The jaw of an air gripper carries the customer's finger and slides 12.7 mm on rollers. Datum: its inner end, the body's front face (depth 0) and the mid-plane.
- It runs in an 8 mm channel. Rollers, 1.5 x 1.5, bear on both sides on 90° flanks that meet 3.2 deep, 4.05 from the mid-plane.
- Each roller cage is 20.8 long, shifts 6.35 along the jaw and must not creep off inward. Outward, a 1.2 plate on an M1.6 x 4 screw, 3.925 deep, stops it.
- Fixed 2.85 screws cross 3.2 deep, at 0 when shut and 33.4 when open.
- A 4.4 pinion hub at 0 reaches up to 4.62 deep when shut; racks start 6.5 deep.
- A 3.175 pin, pressed in from behind at 17, brings up to 174 N.
- Finger: 5-40 thread, 1/8 in dowel, 5-40 thread at 6.35, 12.7 and 19.05; 80 N, 40 mm out.
- End rollers: 189 N at worst.
- 2,000 a year.

Rollers at 189 N need a hard track, while the finger threads should stay tough. O1 tool steel allows both: the jaw is milled, only the V-ridges are induction hardened, and the ridges are then ground together with the pin's hole. Nickel plating protects the rest: it goes on before the grinding, which leaves the tracks and the pin's hole bare, as nickel would flake under the rollers and tighten the pin's fit. The finger's dowel hole is not ground, so it is plugged during plating: even 0.005 of nickel would take 0.01 off its diameter, nearly all of H7's 0.012.

The jaw is 33.4 long and 5.6 thick, and stands 4 mm proud so that fingers clear the body. Both ends are stepped from 1.5 deep, by 2.4 inside and 2.9 outside, to pass over the cross screws and the hub. That leaves 27.4 mm between the lugs at the inner end and the stop plate, against the 27.15 that a cage needs. Run-ins at the ridges' outer ends lead the rollers on. The pin's hole is 0.015 under the pin and 4 deep.

The part in CadQuery (millimetres):

```python
"""Jaw. Origin: the inner end, level with the body's jaw face."""

import math
import cadquery as cq

ROOT2 = math.sqrt(2)
UNC_5_40 = (3.175, 0.635, 2.55)
M1_6 = (1.6, 0.35, 1.25)
DOWEL_D = 3.175  # 1/8 in dowel, H7
GUIDE_Y = 3.2
HOLE_LEAD = 0.3  # chamfer at a hole's mouth
REAM_SHORT, REAM_STOCK = 0.5, 0.2  # a blind reamed hole ends in a short step at the drill's size
DRILL_POINT, JIG_DRILL_POINT = 140, 118
JAW_L, JAW_T, JAW_PROUD = 33.4, 5.6, 4
JAW_EDGE = 0.25
JAW_BACK, JAW_STEP_Y, JAW_STEPS = 6.35, 1.5, (2.4, 2.9)  # the inner and the outer step clear the screws and the pinion's hub
RIDGE_APEX, RIDGE_CREST, RIDGE_RELIEF = 4.05, 3.9, 0.25  # 90 degree V on both sides
RIDGE_RUN_IN, RIDGE_RUN_IN_L = 0.1, 0.3  # off the flanks where the cages enter
LUG_L, LUG_R = 0.7, 1  # behind each ridge's inner end; it stops a cage that creeps inward
FINGER_PITCH, FINGER_LEAD = 6.35, 0.15  # 5-40 UNC, 1/8 in dowel, 5-40 UNC
FINGER_THREAD, FINGER_DEPTH = 4.4, 5.4
PIN_D = DOWEL_D
PIN_SEAT = 4
PIN_X = 17  # from the jaw's inner end
PIN_HOLE_D = PIN_D - 0.015  # press fit in the jaw, ground; the piston traps the pin
STOP_THREAD, STOP_DEPTH = 3.5, 4.2
RIDGE_FROM, RIDGE_TO = JAW_STEPS[0], JAW_L - JAW_STEPS[1]
RIDGE_ROOT = (RIDGE_APEX - JAW_T / 2 + RIDGE_RELIEF, JAW_T / 2 - RIDGE_RELIEF)  # bottom of its relief, from the guide line
LUG_Y = RIDGE_ROOT[0] + RIDGE_CREST - RIDGE_ROOT[1]  # where the relief's slope reaches the lug's top
STOP_Y = (JAW_STEP_Y + JAW_BACK) / 2
FINGER_SCREW_XS, FINGER_DOWEL_X = (FINGER_PITCH, 3 * FINGER_PITCH), 2 * FINGER_PITCH


def on_flank(down, out):
    """(y, z) from the guide line of a point so far down the ridge's flank from its apex, and so far out from it."""
    return ((down + out) / ROOT2, RIDGE_APEX + (out - down) / ROOT2)


def point_length(d, angle=DRILL_POINT):
    """Length of a drill's point."""
    return d / 2 / math.tan(math.radians(angle / 2))


def drilled_profile(d, depth):
    """Half section (radius, depth) of a drilled hole with a 118 degree point."""
    return [(0, 0), (d / 2, 0), (d / 2, depth), (0, depth + point_length(d, JIG_DRILL_POINT))]


def tapped_profile(thread, thread_depth, depth, lead=HOLE_LEAD):
    """Half section (radius, depth) of a blind tapped hole."""
    r, core = thread[0] / 2, thread[2] / 2
    return [(0, 0), (r + lead, 0), (r, lead), (r, thread_depth), (core, thread_depth), (core, depth),
            (0, depth + point_length(2 * core))]


def reamed_profile(d, depth, lead=HOLE_LEAD):
    """Half section (radius, depth) of a blind reamed hole with a flat floor."""
    r, core = d / 2, pilot_drill(d) / 2
    return [(0, 0), (r + lead, 0), (r, lead), (r, depth - REAM_SHORT), (core, depth - REAM_SHORT),
            (core, depth), (0, depth)]


def pilot_drill(d):
    """The stock drill that goes before a reamer."""
    return round((d - REAM_STOCK) * 20) / 20


def turned(profile):
    """A solid of revolution about Z from its half section (radius, z)."""
    return cq.Workplane("XZ").polyline(profile).close().revolve(360, (0, 0, 0), (0, 1, 0)).val()


def into(at, way):
    """The place of a hole that starts at a point and runs that way."""
    return cq.Location(cq.Plane(origin=at, normal=way))


finger_hole = turned(tapped_profile(UNC_5_40, FINGER_THREAD, FINGER_DEPTH, FINGER_LEAD))
dowel_hole = turned(reamed_profile(DOWEL_D, FINGER_DEPTH, FINGER_LEAD))
pin_hole = turned([(0, 0), (PIN_HOLE_D / 2 + HOLE_LEAD, 0), (PIN_HOLE_D / 2, HOLE_LEAD), (PIN_HOLE_D / 2, PIN_SEAT), (0, PIN_SEAT)])
stop_holes = [turned(drilled_profile(*step)) for step in ((M1_6[0], STOP_THREAD), (M1_6[2], STOP_DEPTH))]
flank = [(RIDGE_APEX - RIDGE_CREST, RIDGE_CREST), RIDGE_ROOT, (RIDGE_ROOT[0] + RIDGE_RELIEF, JAW_T / 2)]

sections = []
for x, off in ((RIDGE_TO - RIDGE_RUN_IN_L, 0), (RIDGE_TO, RIDGE_RUN_IN)):
    root = RIDGE_ROOT[0] * ROOT2
    corners = [on_flank(-off, -off), on_flank(root, -off), on_flank(root, RIDGE_RELIEF), on_flank(RIDGE_RELIEF, RIDGE_RELIEF * 2)]
    points = [(x, GUIDE_Y + y, z) for y, z in corners] + [(x, GUIDE_Y - y, z) for y, z in corners[:0:-1]]
    sections.append(cq.Wire.makePolygon([cq.Vector(*p) for p in points], close=True))
run_in = cq.Workplane(obj=cq.Solid.makeLoft(sections, True))

lug = (
    cq.Workplane("YZ", origin=(RIDGE_FROM, 0, 0))
    .polyline([(GUIDE_Y + flank[2][0], JAW_T / 2), (JAW_BACK, JAW_T / 2), (JAW_BACK, RIDGE_CREST), (GUIDE_Y + LUG_Y, RIDGE_CREST)])
    .close()
    .extrude(LUG_L + LUG_R)
    .cut(
        cq.Workplane(origin=(RIDGE_FROM + LUG_L, GUIDE_Y + RIDGE_ROOT[0], 0))
        .box(JAW_T, JAW_T, 2 * RIDGE_CREST, centered=(False, False, True))
        .edges("|Z")
        .fillet(LUG_R)
    )
)

upper = [
    (JAW_BACK, JAW_T / 2),
    *[(GUIDE_Y + y, z) for y, z in reversed(flank)],
    *[(GUIDE_Y - y, z) for y, z in flank],
    (-JAW_PROUD, JAW_T / 2),
]
jaw = (
    cq.Workplane("YZ")
    .polyline(upper + [(y, -z) for y, z in reversed(upper)])
    .close()
    .extrude(JAW_L)
    .faces("<Y")
    .edges()
    .chamfer(JAW_EDGE)
)
for end, step in zip((0, JAW_L), JAW_STEPS):
    jaw = jaw.cut(
        cq.Workplane(origin=(end, JAW_STEP_Y, 0))
        .box(2 * step, JAW_BACK, 2 * RIDGE_CREST, centered=(True, False, True))
    )
jaw = jaw.union(lug).union(lug.mirror("XY"))
jaw = jaw.cut(run_in).cut(run_in.mirror("XY"))
for x in FINGER_SCREW_XS:
    jaw = jaw.cut(finger_hole.moved(into((x, -JAW_PROUD, 0), (0, 1, 0))))
jaw = jaw.cut(dowel_hole.moved(into((FINGER_DOWEL_X, -JAW_PROUD, 0), (0, 1, 0))))
jaw = jaw.cut(pin_hole.moved(into((PIN_X, JAW_BACK, 0), (0, -1, 0))))
for step in stop_holes:
    jaw = jaw.cut(step.moved(into((RIDGE_TO, STOP_Y, 0), (-1, 0, 0))))

result = jaw
```
